Staff set the strength of a mist generator with a knob on its front. This is the plate behind the knob: it shows the setting and finishes the housing.

Datum: the knob's axis on the housing's flat face, y up.

- Flat recess in the housing: 151 × 107 mm, corners of 9.5 mm radius, centred at y = 9.
- Potentiometer: its M7 bush stands 5 mm out of the housing and takes a nut 2 mm thick. It turns through 270 degrees, with the dead quarter at the top.
- Knob: 40 mm across, its underside 3.1 mm off the housing, with a recess 14 mm across and 2.5 mm deep over the nut and the bush's end.
- Indicator lamp: 5 mm, at y = 37.
- The scale must survive daily wiping with disinfectant.
- No screws in sight.
- 600 a year.

A printed scale would wipe off, so the scale is engraved. One laser cuts the outline and holes and engraves the marks, in black acrylic that needs no paint. The laser leaves stress along its cuts, where a disinfectant with alcohol would soon craze the acrylic. So the panels are annealed after cutting, two hours at 80 °C, and cooled slowly.

The sheet is 2 mm thick: with the 2 mm nut on top, 1 mm of the bush's thread is left over, and the knob still clears the sheet by 1.1 mm. The outline is 150 × 106 mm, half a millimetre inside the recess all round.

The potentiometer's own nut clamps the panel through a 7.4 mm hole, and the lamp in its 5.2 mm hole keeps it square, so no screw is needed. Nineteen marks, one every 15 degrees, span the 270 degrees. They run from 27 to 31 mm radius, 7 mm outside the knob's edge, along a fine arc, and leave their gap toward the lamp.

As drawn, the scale can't be read: the knob is plain, and its only mark is the set screw's hole in its rim, which doesn't show from in front. So the knob's designer is asked for a pointer before the two are made: a line 1 mm wide and 10 mm long, cut 0.5 mm deep into its face and out to the edge on the set screw's side. At half travel it then points straight down, to the middle mark.

The model, in CadQuery:

```python
"""Dial panel. About the dial's axis. The potentiometer's nut clamps it, and the lamp keeps it square."""

import cadquery as cq

DIAL_Z = 334
LAMP_Z = 371
FASCIA_Z = 343
FASCIA_W = 150
FASCIA_H = 106
FASCIA_T = 2

LAMP_AT = (0, LAMP_Z - DIAL_Z)
POT_HOLE = 7.4
FASCIA_HOLES = {POT_HOLE: [(0, 0)], 5.2: [LAMP_AT]}
DIAL_SWEEP, TICK_COUNT, TICK_IN, TICK_OUT = 270, 19, 27, 31
TICK_START = 90 + (360 - DIAL_SWEEP) / 2

panel = (
    cq.Workplane("XY")
    .moveTo(0, FASCIA_Z - DIAL_Z)
    .rect(FASCIA_W, FASCIA_H)
    .extrude(FASCIA_T)
    .edges("|Z")
    .fillet(9)
    .faces(">Z")
    .workplane(origin=(0, 0, FASCIA_T))
)

# Through holes from a table of diameter: places.
for d, places in FASCIA_HOLES.items():
    panel = panel.pushPoints(places).hole(d)

panel = (
    panel.polarArray((TICK_IN + TICK_OUT) / 2, TICK_START, DIAL_SWEEP, TICK_COUNT)
    .rect(TICK_OUT - TICK_IN, 0.3)
    .cutBlind(-0.3)
)

dial_arc = (
    cq.Workplane("XZ")
    .moveTo(TICK_IN, FASCIA_T)
    .rect(0.3, 0.6)
    .revolve(DIAL_SWEEP, (0, 0, 0), (0, 1, 0))
    .rotate((0, 0, 0), (0, 0, 1), TICK_START)
)

result = panel.cut(dial_arc)
```
